A firefighting drone's frame has two flat plates 62 mm apart, and this part ties their long edges together on each side. Measured from the middle of its outer face, M5 screws come through the lower plate at 0, ±115 and ±170 mm along and through the upper plate at 0 and ±170 mm, all 15 mm inboard. Four of the lower screws also hang the tank, whose 25 kg payload pulls about 230 N on each side at full thrust. Two 9 mm power leads must run along the left one, protected from outside. A battery tray starts 33.5 mm inboard, and leg blocks limit the length to 188 mm each way from the middle. We need 80 a year, for use in spray and hot smoke.

The part must join two plates, take screws from both and shelter two leads. A channel that opens inward does all three. It is laser-cut from 2 mm 5052, which folds without cracking, and bent twice to an inside radius of 2 mm.

The web is 62 mm high to fill the gap between the plates. The flanges are 26 mm deep, which leaves 24 mm inside for two 9 mm leads side by side and 7.5 mm to the tray.

The tank's pull is only 230 / 4 = 58 N a screw. But 2 mm of sheet holds just 2.5 turns of an M5 thread, so the flanges have 6.4 mm holes for clinch nuts, and the screws go in from outside the frame.

The hole pattern is symmetrical about the middle, so one part serves left and right. It is 368 mm long.

CAD program (CadQuery, mm):

```python
"""Side rail. A channel that opens inward and carries the power leads; its outer face is at y = 0."""

import cadquery as cq

CLINCH = {3: (4.2, 6.3), 4: (5.4, 7.9), 5: (6.4, 8.7)}  # self-clinching nuts: shank and body
BEND_R = 2
PLATE_GAP = 62
FRAME_Y = 172
RAIL_X, RAIL_FLANGE, RAIL_T, RAIL_SCREW_Y = 184, 26, 2, 157
RAIL_NOSE_SCREWS, RAIL_TANK_SCREWS, RAIL_TOP_SCREWS = (-170,), (-115, 0, 115, 170), (-170, 0, 170)


def holes(points, d, z0, z1):
    return cq.Workplane("XY", origin=(0, 0, z0)).pushPoints(points).circle(d / 2).extrude(z1 - z0)


def block(z0, z1, depth, r):
    """A bar along the rail from the open side inward, with its two far edges rounded."""
    return (
        cq.Workplane("XY", origin=(0, -RAIL_FLANGE, z0))
        .box(2 * RAIL_X, depth, z1 - z0, centered=(True, False, False))
        .edges("|X and >Y")
        .fillet(r)
    )


rail = (
    block(0, PLATE_GAP, RAIL_FLANGE, BEND_R + RAIL_T)
    .cut(block(RAIL_T, PLATE_GAP - RAIL_T, RAIL_FLANGE - RAIL_T, BEND_R))
    .cut(holes([(x, RAIL_SCREW_Y - FRAME_Y) for x in RAIL_NOSE_SCREWS + RAIL_TANK_SCREWS], CLINCH[5][0], 0, RAIL_T))
    .cut(holes([(x, RAIL_SCREW_Y - FRAME_Y) for x in RAIL_TOP_SCREWS], CLINCH[5][0], PLATE_GAP - RAIL_T, PLATE_GAP))
)

result = rail
```
